Two of these members run fore and aft in the cradle under a cleaning drone. They carry its pump box and hold down the rear support of a long spray lance.

- It joins two parallel cross rails of 22.2 mm square 6063 aluminium tube, 302.8 mm apart face to face. Its top must lie flush with theirs.
- Datum: the middle of that gap, on the top face. On the centre line, M5 screws come from above at 130.5 and 60.5 mm toward the front rail (pump box) and 32.5 mm toward the rear rail (lance support). Nobody can reach a nut from below.
- Load: 280 N upward and 110 N sideways at the lance support, about 35 N downward from the box.
- It must not hang below the rails.
- Wet with wash water and detergent.
- 300 a year.

The top and bottom limits are the rails' own, so I use the same 22.2 mm square tube, in 6063-T6 with a 2.5 mm wall. It is sawn square to 302.8 mm and TIG-welded between the rails.

The lance support pulls hardest. Taken as simply supported, 280 N at 184 mm from one end and 119 mm from the other bends the tube by 20 N m. The weakest section is at the 7 mm hole there, with about 890 mm³, so the stress is 23 MPa; the sideways pull adds about 7 MPa. If the welds hold the ends fixed, they see about 12 N m, and 5 N m sideways, or 15 MPa together. That is low enough for metal softened by welding.

The three 7 mm holes go through the top wall only and take closed M5 rivet nuts, set from above. A small countersink at each lets the nut's rim sit down.

The part in FreeCAD (millimetres):

```python
"""Bearer."""

import FreeCAD as App
import Part
from FreeCAD import Vector

Y, Z = Vector(0, 1, 0), Vector(0, 0, 1)
RAIL = 22.225
RAIL_WALL = 2.5
RAIL_Y = (-300, 25, 185)
BOX_FLOOR_Y = (-268, -198)
TRESTLE_Y = (RAIL_Y[0], -105)
RIVET_HOLE = 7


def square_tube(wall, start, end):
    length = end - start
    outside = Part.makeBox(RAIL, length, RAIL, Vector(-RAIL / 2, start, -RAIL / 2))
    corners = [e for e in outside.Edges if abs(e.tangentAt(e.FirstParameter).dot(Y)) > 0.99]
    outside = outside.makeFillet(2, corners)
    bore = RAIL - 2 * wall
    inside = Part.makeBox(bore, length + 2, bore, Vector(-bore / 2, start - 1, -bore / 2))
    return outside.cut(inside)


BEARER_Y = (RAIL_Y[0] + RAIL_Y[1]) / 2
BEARER_HALF = (RAIL_Y[1] - RAIL_Y[0] - RAIL) / 2


def nut_hole(x, y):
    """A rivet nut's hole through the top wall, with a small countersink."""
    at = Vector(x, y, RAIL / 2)
    drill = Part.makeCylinder(RIVET_HOLE / 2, RAIL_WALL + 1, at, -Z)
    sink = Part.makeCone((RIVET_HOLE + 1.2) / 2, RIVET_HOLE / 2, 0.6, at, -Z)
    return drill.fuse(sink)


BEARER_NUTS = [nut_hole(0, y - BEARER_Y) for y in (*BOX_FLOOR_Y, TRESTLE_Y[1])]


def make_bearer():
    """TIG-welded between the first two rails, under the pump box.
    The origin is the middle of the tube, 11.1 below the datum on its top face; the front rail is toward -Y"""
    bearer = square_tube(RAIL_WALL, -BEARER_HALF, BEARER_HALF)
    for nut in BEARER_NUTS:
        bearer = bearer.cut(nut)
    return bearer.removeSplitter()


result = make_bearer()
Part.show(result)
```
